The engine of our cargo drone sits in a bay over the cargo, and the fuel tank stands right behind it. Between them is a 4 mm aluminium frame with two windows, 300 x 170 mm, centred 170 mm off the middle and 138 mm up. We need a fire barrier on its engine side.

Heights are from the engine tray's underside, widths from the centreline, minus to starboard. The roof's inner face is 633 mm out at the tray and 440 up at the middle. The tray's lips stand 15 high at 620 out. Welded 60 mm square aluminium tubes, 4 mm in the wall, pass as beams at ±400, 190 up. Grommets with 48 mm flanges sit at -515/32, -460/32 and -372/73; 37 mm flanges at -515/100, -460/100, -160/265, -69/265 and 60/265. Aluminium screw pads, 22 mm wide and 6 thick, interrupt the frame's edge at ±587/217 and ±202/431. Two coolant tanks stand against the barrier, on M5 screws at ±32 and ±188, 355 up.

60 a year.

Aluminium melts in a fuel fire, so the barrier has to be steel. I use 304 sheet, 0.4 mm thick. The frame behind it carries the loads, so the sheet only has to stay whole, and thin sheet keeps the weight down.

It is one flat laser-cut piece, about 1,265 mm wide and 437 mm high, and it covers both windows. Its lower edge stops 1.6 mm above the tray's underside, over the tray's bend, and the bottom corners are cut back round the lips.

Each beam gets a 72 mm square opening, 6 mm clear all round for the weld. The grommet holes are 1 mm larger than the flanges, so the rubber grips the frame alone. The screw pads have 3 mm of room each side. Ten M4 screws hold the sheet, and the tanks' four screws pass through 5.5 mm holes. Fireproof sealant must close all these gaps; without it the barrier leaks.

Even sealed, the sheet alone doesn't hold back a fire: the rubber burns out of its eight grommet holes, and the aluminium beams melt and open their 52 mm square bores toward the tank. The four screw pads melt too, and each leaves a slot of 22 x 6 mm.

So each grommet gets a split cover of 0.4 mm stainless steel on the engine side, dished 2 mm over the flange, lapping the sheet by 5 mm and sealed round its hose or cable. The two grommets 32 up share one, and so do the two 100 up, which makes six covers. Each is split level through the middle of its holes, and its halves overlap in a 12 mm wide ear at either end. An M4 screw goes through each ear, 12 mm outside the flange, and the sheet has twelve 4.5 mm holes for these screws. I ask the grommets' designer for the covers, and the frame's designer for twelve M4 threads behind the holes.

I ask the beams' designer for a 6 mm silica blanket round each beam through the engine bay, and a 50 mm plug of fireproof sealant in its bore just behind the sheet, fed in from the beam's open front end. The sealant is a two-part one, since it has to cure deep inside the tube. The blanket buys time, and the plug keeps the bore shut if the beam melts in front of it. Once the screw pads are welded in, 6 mm of the same sealant goes over all of them that shows in the engine bay.

CAD program (OpenSCAD, mm):

```openscad
// Heat shield, from its face on the frame. x runs to port, y up from the ground, with the tray's underside at 1380, and z forward to the engine.

$fn = 96;

eps = 0.1;
SIDES = [1, -1];  // port, starboard
CLEAR_4 = 4.5;
CLEAR_5 = 5.5;

// along the hull, half width, belly, roof, waist, roundness above and below
POD = [
    [-1378, 0, 1035, 1035, 1035, 2.6, 2.6],
    [-1369, 150, 992, 1070, 1035, 2.9, 2.9],
    [-1345, 274, 945, 1112, 1036, 3.2, 3.2],
    [-1265, 438, 850, 1215, 1042, 3.6, 3.4],
    [-1165, 528, 768, 1329, 1055, 3.8, 3.6],
    [-1040, 586, 702, 1445, 1074, 3.9, 3.8],
    [-900, 622, 657, 1556, 1092, 4.0, 3.9],
    [-743, 641, 627, 1666, 1100, 4.0, 4.0],
    [-500, 650, 605, 1770, 1100, 4.0, 4.0],
    [-250, 650, 600, 1817, 1100, 4.0, 4.0],
    [0, 650, 600, 1824, 1100, 4.0, 4.0],
    [400, 650, 600, 1765, 1100, 4.3, 4.0],
    [780, 640, 600, 1680, 1100, 4.6, 4.0],
    [1200, 605, 622, 1660, 1100, 4.4, 3.8],
    [1600, 530, 720, 1656, 1155, 3.9, 3.3],
    [2000, 420, 875, 1654, 1250, 3.3, 2.8],
    [2400, 295, 1060, 1652, 1350, 2.8, 2.4],
    [2650, 212, 1190, 1644, 1412, 2.4, 2.2],
    [2860, 146, 1316, 1606, 1460, 2.1, 2.1],
    [2920, 127, 1353, 1591, 1472, 2.1, 2.1],
];
CROWN = 0.05;  // sides, roof and belly lean this much off their middle: the draft of the shells
POD_WALL = 4;
ROOF_SEAM = -3;
FRAME = 4;
WING_FRAME = ROOF_SEAM + FRAME / 2;  // aft face
ROOF_BEAM = [60, 60];
ROOF_BEAM_X = 400;
ROOF_BEAM_Z = 1570;
DECK_Z = 1380;
SHIELD = 0.4;
TRAY = 0.6;
TRAY_WIDTH = 1240;
TRAY_LIP = 15;
TRAY_BEND = 1;
SHIELD_SCREWS = concat(
    [[0, 1400], [0, 1690]],
    [for (s = SIDES, p = [[300, 1400], [580, 1400], [520, 1570], [300, 1670]]) [s * p.x, p.y]]
);
GROMMET = 37;  // flange diameters
WIDE_GROMMET = 48;
PAD = [22, 40, 6];  // a tapped pad under a screwed shell
PAD_GAP = 0.5;      // the room for the shell's curve
PAD_PLAY = 3;
HEADER_X = 110;
HEADER_Z = 1735;
HEADER_PITCH = 156;

// The hull begins at its nose; its open end counts as lying further on.
NOSE = POD[0][0];
TAIL = POD[len(POD) - 1][0] + 1000;

// A measure along the hull that slows down toward its closed ends, so that they come out round.
function station(y) = acos(1 - 2 * (y - NOSE) / (TAIL - NOSE));

KNOTS = [for (row = POD) station(row[0])];

// A cubic from a to b with the end slopes da and db, at t from 0 to 1.
function cubic(t, a, b, da, db) =
    (1 + 2 * t) * pow(1 - t, 2) * a + t * t * (3 - 2 * t) * b
    + t * (1 - t) * ((1 - t) * da - t * db);

function rate(values, i) = (values[i + 1] - values[i]) / (KNOTS[i + 1] - KNOTS[i]);

function slope(values, i) =
    i == 0 || i == len(KNOTS) - 1 ? rate(values, min(i, len(KNOTS) - 2)) :
    let (
        before = KNOTS[i] - KNOTS[i - 1],
        after = KNOTS[i + 1] - KNOTS[i],
        p = rate(values, i - 1),
        q = rate(values, i)
    )
    p * q > 0 ? 3 * (before + after) / ((2 * after + before) / p + (after + 2 * before) / q) : 0;

// The value at u on a smooth curve through the values that never overshoots them.
function fair(values, u) =
    let (
        k = min(max([for (i = [0 : len(KNOTS) - 1]) if (i == 0 || KNOTS[i] <= u) i]), len(KNOTS) - 2),
        h = KNOTS[k + 1] - KNOTS[k]
    )
    cubic((u - KNOTS[k]) / h, values[k], values[k + 1], h * slope(values, k), h * slope(values, k + 1));

function hull_row(u) = [for (i = [1 : 6]) fair([for (row = POD) row[i]], u)];

// The point of the outside at station u, turn degrees round from the widest line.
function hull_point(u, turn) =
    let (
        row = hull_row(u),
        half = row[0], belly = row[1], roof = row[2], waist = row[3],
        c = cos(turn),
        s = sin(turn),
        mean = (roof - belly) / 2,
        high = s > 0 ? roof - waist : waist - belly,
        n = s > 0 ? row[4] : row[5],
        h = s * mean / high,
        r = 1 / ((1 - CROWN) * pow(pow(abs(c), n) + pow(abs(h), n), 1 / n)
            + CROWN * (norm([c, h / 10]) + norm([h, c / 10])) / 1.1)
    )
    [half * r * c, NOSE + (TAIL - NOSE) * (1 - cos(u)) / 2, waist + mean * r * s];

function unit(v) = v / norm(v);

function hull_normal(u, turn) = unit(cross(
    hull_point(u + 0.005, turn) - hull_point(u, turn),
    hull_point(u, turn + 0.01) - hull_point(u, turn - 0.01)
));

// The point at y that lies depth under the outside, and the outward normal there.
function hull_spot(y, turn, depth, at, passes = 3) =
    let (
        u = station(at),
        normal = hull_normal(u, turn)
    )
    passes > 1 ? hull_spot(y, turn, depth, y + depth * normal.y, passes - 1) :
    let (p = hull_point(u, turn) - normal * depth)
    [[p.x, y, p.z], normal];

function hull_ring(y, depth) = [
    for (k = [0 : 47]) let (p = hull_spot(y, 7.5 * k - 90, depth, y)[0]) [p.x, p.z]
];

// A smooth closed curve through the points, with even curvature across each of them.
function around(points, i) = points[(i + len(points)) % len(points)];

function tangent(points, i, reach = 12) =
    [for (k = [-reach : reach]) sqrt(3) / 2 * pow(sqrt(3) - 2, abs(k))]
    * [for (k = [-reach : reach]) around(points, i + k + 1) - around(points, i + k - 1)];

function closed_curve(points, steps = 24) =
    let (tangents = [for (i = [0 : len(points) - 1]) tangent(points, i)])
    [
        for (i = [0 : len(points) - 1], j = [0 : steps - 1])
            cubic(j / steps, points[i], around(points, i + 1), tangents[i], around(tangents, i + 1))
    ];

function both(x, y) = [[x, y], [-x, y]];

// The section at y, laid flat.
module hull_face(y, depth) {
    polygon(closed_curve(hull_ring(y, depth)));
}

module holes(points, d) {
    for (p = points) translate(p) circle(d = d);
}

module windows(points, width, height, radius = 0) {
    for (p = points)
        translate(p)
            if (radius > 0)
                offset(r = radius) square([width - 2 * radius, height - 2 * radius], center = true);
            else
                square([width, height], center = true);
}

HEADER_SCREWS = [for (s = SIDES, x = [-HEADER_PITCH / 2, HEADER_PITCH / 2]) [s * HEADER_X + x, HEADER_Z]];
LOOM_WAY = [-160, 1645];
FUEL_WAY = [-69, 1645];
GENERATOR_WAY = [-372, 1453];
ENGINE_HOSE_WAYS = [for (x = [-515, -460]) [x, 1412]];
GENERATOR_HOSE_WAYS = [for (x = [-515, -460]) [x, 1480]];
FAN_WAY = [60, 1645];

// Steel covers shut the grommets on the engine side. Each is split level through its row of holes, with a screw at either end
EAR = 12;  // from a flange's edge out to the cover's screw
COVERS = [
    [WIDE_GROMMET, ENGINE_HOSE_WAYS],
    [GROMMET, GENERATOR_HOSE_WAYS],
    [WIDE_GROMMET, [GENERATOR_WAY]],
    [GROMMET, [LOOM_WAY]],
    [GROMMET, [FUEL_WAY]],
    [GROMMET, [FAN_WAY]],
];
EAR_SCREWS = [
    for (cover = COVERS, s = SIDES)
        let (row = cover[1], end = s < 0 ? row[0] : row[len(row) - 1])
        [end.x + s * (cover[0] / 2 + EAR), end.y]
];

// Each pad lies in a notch of its frame.
module pad_notches(y, turns, aft, play) {
    for (turn = turns) {
        spot = hull_spot(y, turn, POD_WALL + PAD_GAP, y);
        normal = spot[1];
        pad = spot[0] - PAD[2] * normal;
        along = [0, 1, 0] - normal * normal.y;
        out = unit([normal.x, normal.z]);
        floors = [
            for (face = [aft - FRAME, aft])
                let (p = pad + along * ((face - pad.y) / along.y)) [p.x, p.z]
        ];
        lowest = floors[0] * out < floors[1] * out ? floors[0] : floors[1];
        width = PAD[0] + 2 * play;
        for (side = [0, 1])
            mirror([side, 0])
                translate(lowest - out * play)
                    rotate(atan2(out.y, out.x))
                        translate([0, -width / 2])
                            square([30, width]);
    }
}

linear_extrude(SHIELD)
    difference() {
        hull_face(WING_FRAME - FRAME, POD_WALL + 1);
        windows([[0, DECK_Z + TRAY + TRAY_BEND - 500]], 2000, 1000);
        windows(both(ROOF_BEAM_X, ROOF_BEAM_Z), ROOF_BEAM[0] + 12, ROOF_BEAM[1] + 12, 6);
        windows(both(TRAY_WIDTH / 2 + 48, DECK_Z), 100, 2 * TRAY_LIP + 2);
        holes(SHIELD_SCREWS, CLEAR_4);
        pad_notches(ROOF_SEAM - 19, [8, 42, 75], WING_FRAME, PAD_PLAY);
        holes(HEADER_SCREWS, CLEAR_5);
        holes(EAR_SCREWS, CLEAR_4);
        for (cover = COVERS) holes(cover[1], cover[0] + 1);
    }
```
